Please design the right side wall of a wall-mounted door operator, 3,000 a year, for dry rooms. Places are (out from the wall, up from its lower edge) in mm; x counts from the unit's middle.

- Inner face at x = 73. Bearings: 50.8 at (86, 308), 34.93 at (101.5, 154.5).
- Pivot bush 14.3 at (194, 377). A box 194 wide swings there between the walls.
- Square-necked M8 bolts: (22, 377), (104.5, 377), (19, 15), (120, 69). The last two sit turned 28°, and the last must also rise 6.
- M5 screws: (63, 202.5), (130, 202.5).
- Brace tab 25 x 3 in the top edge, at 75.5 out.
- 3/8 in wall bolts at x = 110, 58 and 372 up once the unit hangs on them; a locking bolt 226 up.
- Tabs 36.5 high lie on the wall from x = 35 to 79, at 78 and 218 up. They are welded to this part's flange at x = 79.
- A sprung 6.35 rod latches upward at (188.5, 96).

A jammed door loads the upper bearing with up to 4 kN along the wall.

Everything here is a hole or an edge in known planes, so one sheet does it: 3 mm S235, laser-cut, folded and, once the tabs are welded on, zinc-plated. At the upper bearing 4 kN / (50.8 × 3) = 26 MPa, far below yield. Bending of the wall flange in a jam still needs a test.

The flange runs out to x = 130. Its keyholes are 19 wide for the bolt heads, with 11 slots above, and an 11.1 hole takes the locking bolt. Near the front the sheet steps out to x = 98, which leaves the box 1 mm a side. Square holes of 8.8 stop the lower two bolts turning, and the last one is lengthened by 6. The upper two pass first through the brace's 3 mm ears, whose own square holes hold their 2.8 necks.

Openings 45 high let the tabs through. The latch notch is 6.8 wide and open below. A sloping edge in front of it pushes the rod down as the box closes, until it springs up into the notch.

CAD program (CadQuery, mm):

```python
"""Right frame. The wall is y = 0 and the room lies toward -y, so the brief's (86, 308) is (-86, 308) here."""

from math import cos, radians, sin
import cadquery as cq

PLATE = 3
HEIGHT, INSIDE, FLANGE_X = 394, 73, 130
OUTSIDE = INSIDE + PLATE
STEP_Y, STEP_X, EAR_R = -174, 101, 13
OUTPUT, INPUT, PIVOT = (-86, 308), (-101.5, 154.5), (-194, 377)
KEYHOLE_X, KEYHOLE_Z, KEYHOLE_RISE = 110, (19.5, 333.5), 38.5
HOOD_Z = (78, 218)
BOLT_SLOT = 11
LOCKING_Z = 226  # a 7/16 in hole in each flange keeps the unit from climbing its keyholes
BRACE_BOLTS = [(-22, 377), (-104.5, 377)]
BRACE_TAB = (-75.5, 25)
SQUARE = 8.8  # takes the neck of an M8 carriage bolt
BRACKET_SCREWS, ARM_PIN = [(-130, 202.5), (-63, 202.5)], (-133, 251)
SPARE_HOLES = [(-120, 202.5), (-73, 202.5), (-133, 282.5), (-143, 282.5)]
TIE_SLOT_Z = (149, 162)
TILT = 28
SWING = 114.5
MOTOR_PIVOT = (-19, 15)
BELT_SLACK = 6  # the clamp bolts also rise in the frames, which frees 16 of belt to roll it on by hand
OUTPUT_BEARING, INPUT_BEARING = 50.8, 34.93
ROD = (-188.5, 96)
BUSH_D = 14.3


def side(x):
    """Workplane across the shafts."""
    return cq.Workplane("YZ", origin=(x, 0, 0))


def front(y):
    """Workplane parallel to the wall, facing the room."""
    return cq.Workplane("XZ", origin=(0, y, 0))


def toward(start, length, angle):
    return start[0] + length * cos(radians(angle)), start[1] + length * sin(radians(angle))


PLATE_BOLTS = [MOTOR_PIVOT, toward(MOTOR_PIVOT, SWING, 180 - TILT)]


def outline(*corners):
    """A polygon; a corner with a third number is rounded by it."""
    sketch = cq.Sketch().polygon([c[:2] for c in corners + corners[:1]])
    for c in corners:
        if len(c) == 3:
            corner = cq.selectors.NearestToPointSelector((c[0], c[1], 0))
            sketch = sketch.reset().vertices(corner).fillet(c[2])
    return sketch.reset()


nose, bend = PIVOT[0] - EAR_R, OUTSIDE + PLATE
tab_y, tab_w = BRACE_TAB

# section of bent sheet, inner bend radius equal to the thickness
section = outline(
    (FLANGE_X, 0),
    (INSIDE, 0, 2 * PLATE),
    (INSIDE, STEP_Y - PLATE, 2 * PLATE),
    (STEP_X - PLATE, STEP_Y - PLATE, PLATE),
    (STEP_X - PLATE, nose),
    (STEP_X, nose),
    (STEP_X, STEP_Y, 2 * PLATE),
    (OUTSIDE, STEP_Y, PLATE),
    (OUTSIDE, -PLATE, PLATE),
    (FLANGE_X, -PLATE),
)
part = cq.Workplane("XY").placeSketch(section).extrude(HEIGHT)

# side outline, with the ramp that leads the holding rod to its notch
profile = side(0).placeSketch(
    outline(
        (1, 0), (1, HEIGHT), (-121, HEIGHT, 4), (-125, 388, 3), (-162, 388, 16), (-162, 356, 5),
        (PIVOT[0] + EAR_R, 356), (PIVOT[0] + EAR_R, PIVOT[1]), (nose, PIVOT[1]), (nose, 101, 10),
        (ROD[0] - 3, 92), (ROD[0] - 3, 86), (-162, 86), (-26, 0, 10),
    )
).extrude(FLANGE_X)
ear = (
    side(0)
    .moveTo(PIVOT[0] + EAR_R, PIVOT[1])
    .threePointArc((PIVOT[0], PIVOT[1] + EAR_R), (nose, PIVOT[1]))
    .close()
    .extrude(FLANGE_X)
)
openings = (
    side(0)
    .pushPoints([PIVOT]).circle(BUSH_D / 2)
    .pushPoints([(ROD[0], ROD[1] - 10)]).slot2D(20 + 6.8, 6.8, 90)
    .pushPoints([(tab_y, HEIGHT)]).rect(tab_w + 0.4, 2 * PLATE)
    .extrude(FLANGE_X)
)
part = part.intersect(profile.union(ear).cut(openings))

part = part.cut(
    side(INSIDE)
    .pushPoints([OUTPUT]).circle(OUTPUT_BEARING / 2)
    .pushPoints([INPUT]).circle(INPUT_BEARING / 2)
    .pushPoints(BRACE_BOLTS).rect(SQUARE, SQUARE)
    .pushPoints(BRACKET_SCREWS + SPARE_HOLES).circle(2.75)
    .pushPoints([ARM_PIN]).circle(3.15)
    .pushPoints([(0, z) for z in HOOD_Z]).slot2D(100, 45)  # openings at the hood tabs
    .extrude(bend - INSIDE)
)
for place, slack in zip(PLATE_BOLTS, (0, BELT_SLACK)):
    y, z = toward(place, slack / 2, 90 - TILT)
    part = part.cut(
        side(INSIDE)
        .transformed(rotate=(0, 0, -TILT), offset=(y, z, 0))
        .rect(SQUARE, SQUARE + slack)
        .extrude(bend - INSIDE)
    )

# wall flange: corners, waist and keyholes
waist = cq.Workplane("XY", origin=(104, -PLATE, 117)).box(FLANGE_X - 104, PLATE, 193 - 117, centered=False)
part = (
    part.cut(waist)
    .edges("|Y and >X").fillet(13)
    .edges("|Y").edges(cq.selectors.BoxSelector((103, -PLATE - 1, 116), (105, 1, 194))).fillet(12)
)
for z in KEYHOLE_Z:
    part = part.cut(front(0).center(KEYHOLE_X, z).circle(9.5).extrude(PLATE))
    part = part.cut(
        front(0)
        .center(KEYHOLE_X, z + KEYHOLE_RISE / 2)
        .slot2D(KEYHOLE_RISE + BOLT_SLOT, BOLT_SLOT, 90)
        .extrude(PLATE)
    )
part = part.cut(front(0).center(KEYHOLE_X, LOCKING_Z).circle(5.55).extrude(PLATE))

# two tie slots round the front bend
part = part.cut(
    side(STEP_X - 2 * PLATE)
    .pushPoints([(nose + 24, z) for z in TIE_SLOT_Z])
    .slot2D(40, 6.5)
    .extrude(2 * PLATE)
)
part = part.cut(
    front(STEP_Y)
    .pushPoints([(STEP_X, z) for z in TIE_SLOT_Z])
    .slot2D(28, 6.5)
    .extrude(PLATE)
)

result = part
```
